Two of these, turning against each other at equal speed and kept in step, crush grapes and berries of 10 to 20 mm without breaking 3 mm seeds. They should pass 125 g a turn. Axes are 72 mm apart and side walls 44 mm from each axis. From mid-length, end walls stand at 148 to 149.5 mm, with 35 mm wide openings for the shaft. Beyond them, from 150 mm, are bearing wells 32 mm in diameter, with thrust washers at 161.5 mm. The shaft is a 22 mm hexagon out to 152 mm, then has a 21 mm groove for a 3 mm O-ring centred at 154 mm. No fruit may reach the shaft. A jam puts 56 N·m through the roller. It is wet for hours and hosed; 4,000 a year.

Plain rollers would slip on wet berries, so this one has six rounded ridges 13 mm deep. Tip radius 40.5 plus root radius 27.5 leaves 72 - 68 = 4.0 mm where ridge meets hollow, more than a seed. The tips clear the side walls by 3.5 mm.

It is solid food-grade PA6-GF30, extruded as fluted bar with a 22.3 mm hexagon bore, so nothing can fill with juice. The glass fibres lie lengthwise and hold back swelling. Sawing and turning finish it.

The flutes are 292 mm long, 2 mm short of each end wall. Necks of 30 mm run on to 160 mm and sheathe the shaft into the wells. That leaves 3 mm in total between the washers, or 0.9 % growth. A 26 mm seat, 10 mm deep in each end, squeezes the O-ring by 0.5 mm, and a small lead-in protects it.

Swelling across the roller narrows the gap and must be tested.

The model, in FreeCAD:

```python
"""Roller."""

import FreeCAD as App
import Part
from FreeCAD import Vector
from math import atan2, cos, degrees, radians, sin

RAIL_GAP = 300
PLATE = 1.5
HOUSING_L = RAIL_GAP - 1
HEX = 22
LOBES, TIP_R, ROOT_R, LOBE_R = 6, 40.5, 27.5, 6
FLUTES_HALF = HOUSING_L / 2 - PLATE - 2
ROLLER_NECK_D, ROLLER_HALF = 30, 160  # leaves 3 between the thrust washers for the polyamide to swell
HEX_BORE, SEAL_D, SEAL_L, SEAL_LEAD = HEX + 0.3, 26, 10, 0.5


def polar(r, angle, z=0):
    return Vector(r * cos(radians(angle)), r * sin(radians(angle)), z)


def lobed_outline(z):
    """Ridges and hollows as tangent arcs, with a hollow on the x axis."""
    half, centre = 180 / LOBES, TIP_R - LOBE_R
    reach = centre * cos(radians(half))
    hollow_r = (centre**2 + ROOT_R**2 - 2 * ROOT_R * reach - LOBE_R**2) / (2 * (LOBE_R - ROOT_R + reach))
    ridge, hollow = polar(centre, half), Vector(ROOT_R + hollow_r, 0, 0)
    meet = ridge + (hollow - ridge).normalize() * LOBE_R
    meet_r, meet_angle = meet.Length, degrees(atan2(meet.y, meet.x))
    edges = []
    for i in range(LOBES):
        turn = 2 * half * i
        start = polar(meet_r, turn - meet_angle, z)
        middle = polar(meet_r, turn + meet_angle, z)
        end = polar(meet_r, turn + 2 * half - meet_angle, z)
        edges.append(Part.Arc(start, polar(ROOT_R, turn, z), middle).toShape())
        edges.append(Part.Arc(middle, polar(TIP_R, turn + half, z), end).toShape())
    return Part.Wire(edges)


flutes = Part.Face(lobed_outline(-FLUTES_HALF)).extrude(Vector(0, 0, 2 * FLUTES_HALF))
neck = Part.makeCylinder(ROLLER_NECK_D / 2, 2 * ROLLER_HALF, Vector(0, 0, -ROLLER_HALF))

corners = [polar(HEX_BORE / 2 / cos(radians(30)), 60 * i, -ROLLER_HALF) for i in range(6)]
hex_bore = Part.Face(Part.makePolygon(corners + corners[:1])).extrude(Vector(0, 0, 2 * ROLLER_HALF))

roller = flutes.fuse(neck).cut(hex_bore)
for end in (1, -1):
    mouth, inward = Vector(0, 0, end * ROLLER_HALF), Vector(0, 0, -end)
    roller = roller.cut(Part.makeCylinder(SEAL_D / 2, SEAL_L, mouth, inward))
    roller = roller.cut(Part.makeCone(SEAL_D / 2 + SEAL_LEAD, SEAL_D / 2, SEAL_LEAD, mouth, inward))

result = roller.removeSplitter()
Part.show(result)
```
